Two cable hoses leave a robot's turning column side by side, and something must hold them where they start toward the arm.

- Datum: midway between two M6 threads, 44 mm apart, in the column's flat top plate.
- The hoses run level, parallel to the line through the threads, one above the other. Their centres are 47 and 93 mm above the plate and 8 mm inboard of the datum.
- They sit in a bought twin clamp, 90 x 24 mm, whose foot lies 34 mm inboard of the hose centres and has two M6 threads 42 mm apart, one above the other.
- Pull: 200 N in any direction, twice the weight of the whole cable set.
- Free height above the plate: 250 mm. Indoor use, 1,000 a year.

An angle is enough: one leg on the plate, one standing behind the clamp. I laser cut it from 6 mm S355 and fold it once on an 8 mm radius, then powder coat it.

It is 64 mm wide, with a foot 62 mm long. The foot screws sit 22 mm either side of the middle, and the clamp is only 24 mm wide, so a key still reaches them with the clamp in place, before the hoses are laid.

The clamp is screwed on from behind through two 6.6 mm holes, 49 and 91 mm up. The upright runs on to 190 mm.

At the upper hose the pull bends the upright hardest at the fold: 200 N x 93 mm / (64 x 6² / 6 mm³) = 48 MPa. That is a seventh of the steel's yield.

The model, in build123d:

```python
"""Hose post.

The origin lies on the column's plate, in the plane of the upright's back and midway across its width.
x points outboard and z up, so the brief's datum, midway between the two threads, is at x = 48.
"""

from typing import NamedTuple
from build123d import *

BRACKET_T, BEND_R = 6, 8


def at(origin, z, x=None):
    """A frame at origin whose z points as given."""
    return Plane(origin, x_dir=x or ((0, 0, 1) if z[0] else (1, 0, 0)), z_dir=z).location


def up(z):
    return Pos(0, 0, z)


FORE = (1, 0, 0)
HERE = Location()
CLEAR = {3: 3.4, 4: 4.5, 5: 5.5, 6: 6.6, 8: 9, 10: 11, 12: 13.5, 16: 17.5, 20: 22}
CLAMP_BOLTS, TWIN_BOLTS, JUMPER_BOLTS = ([(-x, 0), (x, 0)] for x in (26, 21, 10))
BRACKET_BOLTS = [(48, -22), (48, 22)]


def disc(d, z0, z1, places=(HERE,), mode=Mode.ADD):
    with Locations(*[place * up((z0 + z1) / 2) for place in places]):
        Cylinder(d / 2, abs(z1 - z0), mode=mode)


def bore(d, z0, z1, spots=((0, 0),)):
    disc(d, z0, z1, [Pos(*spot) for spot in spots], Mode.SUBTRACT)


def strip(points, width, t):
    """A bent strip, t thick, whose middle runs through points (x, z)."""
    with BuildSketch(Plane.XZ) as side:
        with BuildLine():
            FilletPolyline(*points, radius=BEND_R + t / 2)
        trace(line_width=t)
    extrude(side.sketch, width / 2, both=True)


class Bracket(NamedTuple):
    """An angle that carries a twin clamp: its size, and the clamp's place on the upright."""

    width: float
    high: float
    clamp: Location
    foot: float = 62


POST = Bracket(64, 190, at((BRACKET_T, 0, 70), FORE))
size = POST

half = BRACKET_T / 2
with BuildPart() as angle:
    strip([(size.foot, half), (half, half), (half, size.high)], size.width, BRACKET_T)
    bore(CLEAR[6], -1, BRACKET_T + 1, BRACKET_BOLTS)
    disc(CLEAR[6], 1, -BRACKET_T - 1, [size.clamp * Pos(*spot) for spot in TWIN_BOLTS], Mode.SUBTRACT)

result = angle.part
```
